Job: hold a stirrer's gear motor above a tank lid, with room for the shaft coupling under it. Four posts share this, on an 85 mm square round the stirrer's axis.

Heights count from the lid's top face. The motor's mounting plate rests on the posts at 55 mm. M8 screws come down through motor and plate and enter each post by 14 mm. The lid is 12 mm of 304, and we can mill a seat 1.5 mm deep in it to suit your post.

The motor weighs 5.6 kg and its torque peaks at 30 N m. The lid is under vacuum from below, so nothing may pierce it. Resin and solvent get spilt on it. Two tanks a machine make 960 posts a year.

With no hole allowed in the lid, the post is welded on, so it is 304 like the lid. It is turned from 18 mm bar.

It is 56.5 mm long. The lowest 1.5 mm stands in the lid's seat, which holds all four posts in place for welding. A 0.5 mm chamfer helps it in.

The diameter follows from the motor's torque. At 60 mm from the axis each post takes 30,000 / (4 × 60) = 125 N sideways at its top. Over 55 mm that bends the foot with 6,900 N mm. An 18 mm round has a section modulus of 573 mm³, so the stress is 12 MPa, and the stand stays stiff.

The M8 thread is 18 mm deep: 14 mm for the screw and 4 mm spare. It ends far above the loaded foot, which stays solid.

The part in CadQuery (millimetres):

```python
"""Stand post."""

import cadquery as cq

STAND_H = 55
POST_D = 18
POST_THREAD = 18
POST_SEAT = 1.5

result = (
    cq.Workplane("XY", origin=(0, 0, -POST_SEAT))
    .circle(POST_D / 2)
    .extrude(STAND_H + POST_SEAT)
    .faces("<Z")
    .edges()
    .chamfer(0.5)
    .faces(">Z")
    .workplane()
    .hole(8, POST_THREAD)
)
```
